Two live copper terminals, 100 mm wide and 70 mm apart, are held at that distance by an insulating spacer near the front of a circuit breaker's pole. It carries four M6 inserts, 10 mm in diameter and 22 mm long, flush with its top and bottom, 45 mm behind the terminal ends and 33.5 mm to each side of the middle; an insulated 16 mm tie rod crosses it 43 mm behind the ends at mid-height, and the busbars' M12 bolts, 16 mm behind the ends, need room for a socket. Behind the spacer stands a current transformer's resin block: its front is 56.75 mm behind the ends, and its top, with the edge rounded to 4 mm, is 36 mm above the lower terminal. The open contacts put 690 V across the spacer, with 14 mm of creepage required, a fault pulls the terminals apart with about 1.6 kN at this place, and 1,500 are made a year.

Insulation, moulded-in threads and a cross hole in one piece point to compression-moulded BMC. The block is 86 mm wide and 20 mm thick at mid-height, and tapers 1 degree towards both ends so that the mould parts in the middle. That leaves 3.9 mm of moulding between the inserts and the sides. Upper and lower inserts end 70 − 2 × 22 = 26 mm apart.

The tie rod's hole is 16.5 mm in the middle and widens to 18 mm at the sides, for two slides. A 27 mm boss gives it a wall, and its front still stays 13.5 mm from the M12 bolts' axes, enough for a socket. Its back clears the transformer's rounded edge by 0.5 mm, so the boss can't grow that way either. The weakest section is through this hole: 1,600 / (9 × 86) = 2.1 MPa.

Three pockets of 14 x 9 mm, 23 mm deep, core each end. They take out thick moulding that would cure slowly, and stop over 3 mm short of the cross hole.

CAD program (FreeCAD, mm):

```python
"""Spacer. The origin is the middle of the block, at mid-height and 45 mm behind the terminal ends; y points to the back and z up."""

import math

import FreeCAD as App
import Part
from FreeCAD import Vector

DRAFT = 1
BAR_T = 15
UPPER_Z = 120
LOWER_Z = 35
BOLT_X = 33.5
BOLT_Y = 45
TIE_HOLE = 16.5
POCKET_R = 2
SPACER_W, SPACER_T, SPACER_BOSS_Y, SPACER_BOSS_D = 86, 20, 43, 27  # the boss clears an M12 socket on the palms
CORING, CORING_PITCH, CORING_DEPTH = (14, 9), 18, 23
INSERT_D = 10
INSERT_L = 22
INSERT_WAIST = 8.5
INSERT_WAIST_W = 3
SIDES = (-1, 1)
LOWER_TOP = LOWER_Z + BAR_T
SPACER_H = UPPER_Z - LOWER_TOP


def ring(outside, bore, length):
    return Part.makeCylinder(outside / 2, length).cut(Part.makeCylinder(bore / 2, length))


def spacer_inserts():
    return [along(Vector(s * BOLT_X, 0, up * SPACER_H / 2), Vector(0, 0, up)) for up in SIDES for s in SIDES]


def spacer_bore(side):
    """Half of the hole for the breaker's tie rod"""
    wide = TIE_HOLE / 2 + SPACER_W * math.tan(math.radians(DRAFT))
    return Part.makeCone(TIE_HOLE / 2, wide, SPACER_W, Vector(0, SPACER_BOSS_Y - BOLT_Y, 0), Vector(side, 0, 0))


def insert_body():
    body = Part.makeCylinder(INSERT_D / 2, INSERT_L, Vector(0, 0, -INSERT_L))
    waist = ring(INSERT_D + 1, INSERT_WAIST, INSERT_WAIST_W)
    return body.cut(waist.translated(Vector(0, 0, -(INSERT_L + INSERT_WAIST_W) / 2)))


def along(point, way):
    """The place at point whose z points that way."""
    return App.Placement(point, App.Rotation(Vector(0, 0, 1), way))


def pocket_outline(x, z, inset):
    """The rounded rectangle of a coring pocket, drawn in by inset."""
    r = POCKET_R - inset
    dx, dy = CORING[0] / 2 - POCKET_R, CORING[1] / 2 - POCKET_R
    corners = [(dx, dy, 0), (-dx, dy, 90), (-dx, -dy, 180), (dx, -dy, 270)]
    arcs = [Part.makeCircle(r, Vector(x + cx, cy, z), Vector(0, 0, 1), a, a + 90) for cx, cy, a in corners]
    edges = []
    for i, arc in enumerate(arcs):
        edges.append(Part.makeLine(arcs[i - 1].Vertexes[-1].Point, arc.Vertexes[0].Point))
        edges.append(arc)
    return Part.Wire(edges)


def coring_pocket(x, side):
    top = side * SPACER_H / 2
    inset = CORING_DEPTH * math.tan(math.radians(DRAFT))
    outlines = [pocket_outline(x, top, 0), pocket_outline(x, top - side * CORING_DEPTH, inset)]
    return Part.makeLoft(outlines, True, True)


lean = SPACER_H / 2 * math.tan(math.radians(DRAFT))


def drafted(half):
    return [(half, 0), (half - lean, SPACER_H / 2), (lean - half, SPACER_H / 2), (-half, 0), (lean - half, -SPACER_H / 2), (half - lean, -SPACER_H / 2)]


def prism(points, way):
    return Part.Face(Part.makePolygon(points + points[:1])).extrude(way)


body = prism([Vector(-SPACER_W, y, z) for y, z in drafted(SPACER_T / 2)], Vector(2 * SPACER_W, 0, 0))
boss = Part.makeCylinder(SPACER_BOSS_D / 2, 2 * SPACER_W, Vector(-SPACER_W, SPACER_BOSS_Y - BOLT_Y, 0), Vector(1, 0, 0))
body = body.fuse(boss).removeSplitter()
body = body.common(prism([Vector(x, -SPACER_W, z) for x, z in drafted(SPACER_W / 2)], Vector(0, 2 * SPACER_W, 0)))

for s in SIDES:
    body = body.cut(spacer_bore(s))
    for x in (-CORING_PITCH, 0, CORING_PITCH):
        body = body.cut(coring_pocket(x, s))
for place in spacer_inserts():
    body = body.cut(insert_body().transformed(place.toMatrix()))

result = body.removeSplitter()
Part.show(result)
```
